Between the hinge leaf and the curved shin plate of an exoskeleton, this piece carries 365 N of forward push, acting 67 mm along the plate from its edge. The leaf is 70 mm high and offers a flat face with M4 screws in two rows, 10 mm apart from back to front and 26.5 mm above and below the middle; they reach 10 mm past the face. Measured from the rear row on that face, the plate's edge lies 10 mm inboard and 14 mm ahead, from where its rear face runs inboard, 18° forward of square to the leaf's face, flat for 24 mm and padded from 22 mm on; the plate is 6 mm thick and 56 mm high, with two M5 screws 14 mm from the edge, 12 mm up and down. It should also be possible to bring the plate 10 mm closer to the shin, and 20 brackets, fit for either leg, are needed a year.

The 72° between leaf and plate is easiest to hold in a solid bracket, so it is milled from 6061, with the plate's rebate cut on an angle plate.

A 7 mm tongue lies behind the plate, and a shoulder stands 0.5 mm off the plate's edge. A forward push levers the plate off the tongue about that edge: 365 × 67 / 14 = 1.7 kN, shared by the two M5 screws. At its root the tongue, 64 mm high, sees 365 × 67 / (64 × 7² / 6) = 47 MPa. A 7.5 mm radius behind it eases the corner.

The leaf's screws find three rows of M4 threads, 10 mm apart. Two are in use; moving to the front pair brings the plate 10 mm closer. The metal at the foremost row is only about 7.5 mm deep, so that setting needs shorter screws. The section is the same over the whole height, so the bracket turns over for the other leg.

CAD program (CadQuery, mm):

```python
"""Shin bracket. The plate lies in a rebate. Two of the three rows of threads are in use.

Drawn for the left leg: x points outboard, y to the back and z up, from the middle of the height.
The leaf's face lies at x = -17, and the rear row of its screws at y = -38.
"""

import math
import cadquery as cq

PITCH = {3: 0.5, 4: 0.7, 5: 0.8, 6: 1}
HINGE_X = -12
LEAF_T = 10
LEAF_H = 70
LEAF_SCREW_Z = 26.5
LEAF_SCREW_Y, SHIN_STEP = -38, 10
SHIN_START = (-27, -52)
SHIN_ANGLE = 18
SHIN_FLAT = 24
SHIN_SCREWS = ((14, -12), (14, 12))


def sin(angle):
    return math.sin(math.radians(angle))


def cos(angle):
    return math.cos(math.radians(angle))


SHIN = cq.Plane((*SHIN_START, 0), (-cos(SHIN_ANGLE), -sin(SHIN_ANGLE), 0), (0, 0, -1))


def tapped(m, depth):
    """Blind threads, drilled three pitches deeper."""
    core, drilled = m - PITCH[m], depth + 3 * PITCH[m]
    return (
        cq.Workplane("XZ")
        .polyline([(0, 0), (m / 2, 0), (m / 2, -depth), (core / 2, -depth), (core / 2, -drilled), (0, -drilled - 0.3 * core)])
        .close()
        .revolve(360, (0, 0), (0, 1))
        .val()
    )


def leaf_screws(rows=2):
    return [(LEAF_SCREW_Y - k * SHIN_STEP, z) for k in range(rows) for z in (-LEAF_SCREW_Z, LEAF_SCREW_Z)]


face, tongue, shoulder, rear = HINGE_X - LEAF_T / 2, 7, 12, LEAF_SCREW_Y + 5
on_plate = [
    SHIN.toWorldCoords(p).toTuple()[:2]
    for p in (
        (tongue * sin(SHIN_ANGLE) / -cos(SHIN_ANGLE), tongue),
        (SHIN_FLAT - 3, tongue),
        (SHIN_FLAT - 3, 0),
        (-0.5, 0),
        (-0.5, -shoulder),
    )
]

piece = (
    cq.Workplane("XY")
    .polyline([(face, rear), (SHIN_START[0], rear), *on_plate, (face, on_plate[-1][1])])
    .close()
    .extrude(LEAF_H / 2 - 3, both=True)
    .edges(cq.selectors.NearestToPointSelector((*on_plate[0], 0)))
    .fillet(7.5)
)

thread = tapped(4, 11.5)
threads = (
    cq.Workplane("YZ", origin=(face, 0, 0))
    .pushPoints(leaf_screws(3))
    .eachpoint(lambda loc: thread.moved(loc), useLocalCoordinates=True)
)

shin_holes = (
    cq.Workplane(cq.Plane(SHIN.origin, SHIN.xDir, SHIN.yDir))
    .pushPoints(SHIN_SCREWS)
    .circle(5 / 2)
    .extrude(tongue)
)

result = piece.cut(threads).cut(shin_holes)
```
